A thin metal bellows seals the moving stem of a vacuum switch. Your part covers it against molten droplets from the arc, and joins its upper end to the stem, vacuum-tight.

Set z = 0 at the bellows' upper end, positive toward the contacts. The bellows is 35 mm outside and its end cuff is 26 mm inside; centre it and give it a lap to braze on. The stem is 19.9 mm in diameter, with a 23.5 mm head whose shoulder faces down at z = −2.5. Braze to that shoulder.

You travel with the stem, 6 mm down. At that point a plastic sleeve, 20 mm bore and 23.4 mm outside, whose end is at z = −9, must meet you squarely and stop the stroke. A floating shield surrounds you at 46.8 mm diameter; leave 4 mm of vacuum, with impulses to 60 kV. Brazing is at about 830 °C. Yearly need: 20,000.

One drawn dish does three jobs: cover, seal and stop. It is 0.5 mm 304L, which stands the heat of droplets, and is nickel-plated so that the braze wets.

The middle is sunk 3 mm. Its floor has a 20.3 mm hole for the stem and lies under the head's shoulder. The sleeve strikes the floor's underside after 6 mm, directly below the head, so the sheet is squeezed and not bent. The outside of the sunk part, 25.9 mm across, is the neck that centres the bellows' cuff with 0.1 mm for braze.

The cover reaches 38 mm diameter, 1.5 mm beyond the folds on each side, and leaves 4.4 mm to the floating shield. Its rim curls up toward the contacts at 1.25 mm radius, which keeps the cut edge out of the field and away from the bellows. The curl stays open so that it pumps out.

The part in CadQuery (millimetres):

```python
"""Bellows shield. A dish with a curled rim. It covers the bellows at z = 0, and its sunk middle is the neck for the upper cuff."""

import math

import cadquery as cq

PLAY = 0.4  # of a pierced hole on what it centres
GUIDE_BORE, GUIDE_PLAY = 20, 0.1
STEM_D = GUIDE_BORE - GUIDE_PLAY
BRAZE_GAP = 0.1
BELLOWS_BORE = 26
NECK_D, NECK_H = BELLOWS_BORE - BRAZE_GAP, 2  # the neck is straight down to this depth below z = 0, and centres the bellows' upper cuff
HOOD_D, HOOD_T = 38, 0.5  # bellows shield
HOOD_SINK = NECK_H + 2 * HOOD_T
CURL_R = 1.25
RIM_CURL = 270

rim = (HOOD_D / 2 - CURL_R, 0)
bore_r = (STEM_D + PLAY) / 2
neck_r = NECK_D / 2


def on_curl(radius, turn):
    """Point on the rim's curl, turn degrees on from its start."""
    a = math.radians(turn - 90)
    return (rim[0] + radius * math.cos(a), rim[1] + CURL_R + radius * math.sin(a))


hood = (
    cq.Workplane("XZ")
    # underside, from the bore out to the end of the curl
    .moveTo(bore_r, -HOOD_SINK)
    .lineTo(neck_r - 2 * HOOD_T, -HOOD_SINK)
    .tangentArcPoint((neck_r, -HOOD_SINK + 2 * HOOD_T), relative=False)
    .lineTo(neck_r, -HOOD_T)
    .tangentArcPoint((neck_r + HOOD_T, 0), relative=False)
    .lineTo(*rim)
    .threePointArc(on_curl(CURL_R, RIM_CURL / 2), on_curl(CURL_R, RIM_CURL))
    # upper side, back to the bore
    .lineTo(*on_curl(CURL_R - HOOD_T, RIM_CURL))
    .threePointArc(on_curl(CURL_R - HOOD_T, RIM_CURL / 2), on_curl(CURL_R - HOOD_T, 0))
    .lineTo(neck_r + HOOD_T, HOOD_T)
    .tangentArcPoint((neck_r - HOOD_T, -HOOD_T), relative=False)
    .lineTo(neck_r - HOOD_T, -HOOD_SINK + 2 * HOOD_T)
    .tangentArcPoint((neck_r - 2 * HOOD_T, -HOOD_SINK + HOOD_T), relative=False)
    .lineTo(bore_r, -HOOD_SINK + HOOD_T)
    .close()
    .revolve(360, (0, 0, 0), (0, 1, 0))
)

result = hood
```
